Both forks of a pallet truck must rise alike, even when the load sits to one side. Four lever plates, each 20 mm thick, swing on a common shaft; their middles lie 148 and 252 mm to either side of the truck's centre. This part ties them together on an axis 50 mm from the shaft's, where fixed lugs leave a circle of 53 mm. If one fork's rollers lose the floor, it passes on 6.2 kN at the levers' 116.5 mm radius. One per truck, 200 a year.

This is a torsion job: 6.2 kN × 116.5 mm = 0.72 kN m. Seamless S355 tube, 42 mm across with a 6 mm wall, has 10,800 mm³ against twisting, so the shear stress is 67 MPa. It leaves 5.5 mm all round inside the free circle.

Stiffness matters more than strength here. Over the 296 mm between the inner levers the tube twists 0.7°, which is 1.4 mm at the levers' radius. A solid bar of that size would be only a third stiffer at twice the weight.

One tube passes through all four plates, so the torque never crosses a butt joint. At 536 mm it stands 6 mm out of each outer lever, room for a weld all round. Sawing to length is all the work it needs.

CAD program (CadQuery, mm):

```python
"""Lift tube."""

import cadquery as cq

FORK_W = 160
FORK_T = 5
FORK_Y = 200
STIFFENER_T = 10
STIFFENER_Y = FORK_W / 2 - FORK_T - STIFFENER_T / 2
LIFT_TUBE = (42, 6)
FORK_GAP = 2 * STIFFENER_Y - STIFFENER_T
LEVER_PLAY = 3
LEVER_L = FORK_GAP - 2 * LEVER_PLAY
LIFT_TUBE_L = 2 * FORK_Y + LEVER_L + 12

d, wall = LIFT_TUBE
result = (
    cq.Workplane("XZ")
    .circle(d / 2)
    .circle(d / 2 - wall)
    .extrude(LIFT_TUBE_L / 2, both=True)
)
```
